This is the tub under a toy robot's hip drive. It carries the hip hubs and must hold their gear in mesh. Datum: hip axis, mid-width; x sideways, y back, z up, in mm.

Hubs 4.6 across pass out at x = ±14. Their gear, 19 across, meshes with one whose shaft runs in two lugs of the core at y = 6.83, z = 13.41. The lugs are 5 across and end at x = ±10, the last 1 mm coned at 35 degrees.

The upper shell's rim is at z = 3.1, 28.6 wide, y = -18.8 to 10.6, with tongues 4.55 wide down to z = 1.3 over the hubs and a front barb 6.4 wide, 0.7 proud, top at z = 4.1. The core's keel, 16.6 wide, ends at y = 27.3 with a barb 3.6 wide, 1 proud, top at z = 11.

Tyres 14.5 across turn at y = 18.6, z = 10.7, outside x = ±8.6. Stalled, the gear teeth push with 1.2 N.

A child removes it by hand. 100,000 yearly.

Mesh quality decides this shell. If the upper shell located it, play in several snaps would add up between the two gear centres. So two cheeks rise from the tub to the core's lugs, each with an eye 4.63 mm across that seats on the cone. Eyes and hub notches are then in one moulding, 15.05 mm apart.

The cheeks are 1 mm thick and ramped at the top. Gussets stop at z = 7, so the part above springs over the lugs. The hub notches are 4.75 mm wide and open upward, which lets the crank set drop in.

Two loops latch the ends: one at the front with its bar 0.15 mm above the barb, one at the tail with 0.1 mm. Both stand 0.2 mm off the wall. The tail is 14 mm wide, so it passes between the tyres.

It is injection moulded in ABS with 1.1 mm walls, parted at the rim. The cavity reaches up under the loop bars, and two slides form the eyes.

The part in FreeCAD (millimetres):

```python
"""Lower belly shell."""

import math
import FreeCAD as App
import Part
from FreeCAD import Vector

# Each plane as its two directions and its normal
SIDE = Vector(0, 1, 0), Vector(0, 0, 1), Vector(1, 0, 0)
PLAN = Vector(1, 0, 0), Vector(0, 1, 0), Vector(0, 0, 1)
FRONT = Vector(1, 0, 0), Vector(0, 0, 1), Vector(0, -1, 0)


def polar(start, length, angle):
    return start[0] + length * math.cos(math.radians(angle)), start[1] + length * math.sin(math.radians(angle))


def bearing(start, end):
    return math.degrees(math.atan2(end[1] - start[1], end[0] - start[0]))


def rect(u0, u1, v0, v1):
    return [(u0, v0), (u1, v0), (u1, v1), (u0, v1)]


def bar(at, length, width):
    """Corners of a rectangle about its middle."""
    return rect(at[0] - length / 2, at[0] + length / 2, at[1] - width / 2, at[1] + width / 2)


WALL = 1.1
DRAFT, RIB_DRAFT, BOSS_DRAFT = 1.0, 0.6, 0.5
RIB_T = 0.9
GROOVE_W, GROOVE_DEPTH = 0.8, 0.3
PLAY = 0.1
GRIP = 0.05
FUNNEL = 0.5
CATCH_PLAY = 0.15
MODULE = 0.5
CENTRE_PLAY = 0.05
AXLE_TEETH = 24
HIP_TEETH = 36


def centres(count, other):
    return (count + other) * MODULE / 2 + CENTRE_PLAY


HIP = (0, 0)
IDLER = polar(HIP, centres(HIP_TEETH, AXLE_TEETH), 63)
HUB_D = 4.6
CORE_FLOOR = 18
KEEL_X = 8.3
KEEL_BACK = 27.3
AROUND_CORE = rect(-30, 40, 0, 50)
LUG_D, LUG_X, LUG_CONE, LUG_CONE_ANGLE = 5.0, 10.0, 1.0, 35  # the idler's bearing, on which the lower belly shell hangs
TAIL_BARB_Z = 11.0
BELLY_X = 14.3
BELLY_RIM = 3.1
BELLY_FRONT = -18.8
BELLY_EDGE = 3.6
BELLY_DRAFT = 2.0
TUB = [(BELLY_FRONT, BELLY_RIM), (-17.7, -3.0, 8), (-4.6, -11.2, 12), (14.6, -11.2, 10), (15.5, BELLY_RIM)]
TAIL, TAIL_X = [(6, BELLY_RIM), (6.5, -8, 2.5), (26.8, -2.5, 3), (KEEL_BACK, BELLY_RIM)], 7.0
LOOP_T, LOOP_GAP = 1.1, 0.2
FRONT_CATCH_Z = 4.1
FRONT_LOOP = (4.6, 3.5, 1.1, 1.2)  # half width, half width of its window, thickness, z of its foot
TAIL_LOOP = (5.1, 2.1, 1.4, -0.5)
CHEEK_X, CHEEK_T, CHEEK_W, CHEEK_TOP, CHEEK_RAMP, GUSSET_TOP = 9.3, 1.0, 7.2, 17.4, (0.6, 1.1), 7
EYE_D = LUG_D - 2 * (CHEEK_X - LUG_X + LUG_CONE) * math.tan(math.radians(LUG_CONE_ANGLE)) + GRIP
JOURNAL_D = HUB_D + 1.5 * PLAY


def moved_in(corners, inset):
    """The same corners with every side moved in by inset."""
    out = []
    for before, corner, after in zip(corners[-1:] + corners[:-1], corners, corners[1:] + corners[:1]):
        way_in = bearing(before, corner)
        turn = (bearing(corner, after) - way_in + 180) % 360 - 180
        radius = corner[2] if len(corner) > 2 else 0
        radius = radius and max(radius - math.copysign(1, turn) * inset, 0.2)
        out.append((*polar(corner, inset / math.cos(math.radians(turn / 2)), way_in + turn / 2 + 90), radius))
    return out


def outline(corners, plane, level):
    """The wire of an outline, at that level along its plane's normal."""
    x, y, normal = plane
    points = [x * corner[0] + y * corner[1] + normal * level for corner in corners]
    bends = []
    for i, corner in enumerate(corners):
        point = points[i]
        radius = corner[2] if len(corner) > 2 else 0
        if radius:
            back = (points[i - 1] - point).normalize()
            on = (points[(i + 1) % len(points)] - point).normalize()
            half = back.getAngle(on) / 2
            reach = radius / math.tan(half)
            middle = point + (back + on).normalize() * (radius / math.sin(half) - radius)
            bends.append((point + back * reach, middle, point + on * reach))
        else:
            bends.append((point, None, point))
    edges = []
    for i, (start, middle, end) in enumerate(bends):
        edges.append(Part.LineSegment(bends[i - 1][2], start).toShape())
        if middle is not None:
            edges.append(Part.Arc(start, middle, end).toShape())
    return Part.Wire(edges)


def block(corners, plane, start, end, lean=DRAFT):
    """An outline extruded from start to end along its plane's normal. lean is its draft."""
    if lean:
        far = moved_in(corners, abs(end - start) * math.tan(math.radians(lean)))
        return Part.makeLoft([outline(corners, plane, start), outline(far, plane, end)], True, True)
    return Part.Face(outline(corners, plane, start)).extrude(plane[2] * (end - start))


def both_sides(shape):
    """A shape and its mirror image across the middle of the figure."""
    return [shape, shape.mirror(Vector(0, 0, 0), Vector(1, 0, 0))]


def barrel(corners, half, way, edge, inset):
    """A belly body: its side outline between drafted flanks, with rounded edges. way: 1 above the rim, -1 below."""
    reach = 20
    lean = reach * math.tan(math.radians(BELLY_DRAFT))
    flanks = [(inset - half, BELLY_RIM), (half - inset, BELLY_RIM), (half - inset - lean, BELLY_RIM + way * reach), (inset - half + lean, BELLY_RIM + way * reach)]
    corners = [(u, BELLY_RIM if was[1] == BELLY_RIM else v, r) for was, (u, v, r) in zip(corners, moved_in(corners, inset))]
    part = block(corners, SIDE, -half, half, 0).common(block(flanks, FRONT, -2 * reach, 2 * reach, 0)).Solids[0]
    sides = sorted(part.Faces, key=lambda face: face.CenterOfMass.x)
    edges = [e for side in (sides[0], sides[-1]) for e in side.Edges if abs(e.CenterOfMass.z - BELLY_RIM) > PLAY]
    return part.makeFillet(edge - inset, edges)


def belly_line():
    """The groove down the middle of a belly shell's front."""
    slab = block(rect(2 * BELLY_FRONT, HIP[0], -20, 20), SIDE, -GROOVE_W / 2, GROOVE_W / 2, 0)
    return slab.cut(lower_belly_body(GROOVE_DEPTH))


def lower_belly_body(inset=0):
    tub = barrel(TUB, BELLY_X, -1, BELLY_EDGE, inset)
    tail = barrel(TAIL, TAIL_X, -1, 2 * WALL - 0.4, inset)
    return tub.fuse(tail).removeSplitter()


def journal_notch():
    """The bearing of the hip discs' hubs, open to the rim"""
    r = JOURNAL_D / 2
    return block([(-r, -r, r - 0.01), (r, -r, r - 0.01), (r, BELLY_RIM), (-r, BELLY_RIM)], SIDE, -BELLY_X - 1, BELLY_X + 1, 0)


def belly_loop(wall, way, catch, half, window, thick, foot):
    """A loop outside the lower shell's end wall at y = wall: two legs, and a bar whose underside is at z = catch."""
    near, far, top = wall + way * LOOP_GAP, wall + way * (LOOP_GAP + thick), catch + LOOP_T
    leg = [(wall - way * 0.7, foot), (far + way * 0.1, BELLY_RIM - 1), (far + way * 0.1, BELLY_RIM), (far, top), (near, top), (near - way * 0.1, BELLY_RIM), (wall - way * 0.7, BELLY_RIM)]
    around = bar((0, wall), 2 * half + 0.1, 10)
    loop = block(leg, SIDE, -half, half, 0)
    loop = loop.common(block(around, PLAN, BELLY_RIM, top).fuse(block(around, PLAN, BELLY_RIM, foot)))
    return loop.cut(loop_window(wall, catch, window, foot))


def loop_window(wall, catch, half, foot):
    return block(bar((0, wall), 2 * half, 10), PLAN, foot - 1, catch, RIB_DRAFT)


def eye():
    start = CHEEK_X - 0.5
    return Part.makeCylinder(EYE_D / 2, BELLY_X - start, Vector(start, *IDLER), Vector(1, 0, 0))


def cheek():
    """Its eye snaps on the cone round the idler's bearing, so that the lower shell alone sets the centres of the hip mesh"""
    low, front, back, outer = TUB[2][1], IDLER[0] - CHEEK_W / 2, IDLER[0] + CHEEK_W / 2, CHEEK_X + CHEEK_T
    lean = (CHEEK_TOP - low) * math.tan(math.radians(BOSS_DRAFT))
    section = [(CHEEK_X - lean, low), (outer + lean, low), (outer, CHEEK_TOP), (CHEEK_X + CHEEK_RAMP[0], CHEEK_TOP), (CHEEK_X, CHEEK_TOP - CHEEK_RAMP[1])]
    part = block([(front - lean, low), (back + lean, low), (back, CHEEK_TOP, 2), (front, CHEEK_TOP, 2)], SIDE, KEEL_X, BELLY_X, 0)
    part = part.common(block(section, FRONT, 0, -KEEL_BACK, 0))
    gusset = [(outer - PLAY, low), (BELLY_X, low), (BELLY_X, BELLY_RIM), (BELLY_X - WALL - FUNNEL, BELLY_RIM), (outer - PLAY, GUSSET_TOP)]
    rib = block(bar((outer, IDLER[0]), BELLY_X, RIB_T), PLAN, GUSSET_TOP, low, -BOSS_DRAFT)
    part = part.fuse(block(gusset, FRONT, 0, -KEEL_BACK, 0).common(rib)).removeSplitter()
    part = part.common(lower_belly_body(WALL / 2).fuse(block(AROUND_CORE, PLAN, BELLY_RIM, CORE_FLOOR, 0)))
    return part.cut(eye())


BELLY_LOOPS = [(BELLY_FRONT, -1, FRONT_CATCH_Z + CATCH_PLAY, *FRONT_LOOP), (KEEL_BACK, 1, TAIL_BARB_Z + PLAY, *TAIL_LOOP)]

shell = lower_belly_body().cut(belly_line())
for loop in BELLY_LOOPS:
    shell = shell.fuse(belly_loop(*loop))
shell = shell.cut(lower_belly_body(WALL))
shell = shell.cut(journal_notch())
shell = shell.multiFuse(both_sides(cheek()))

result = shell.removeSplitter()
Part.show(result)
```
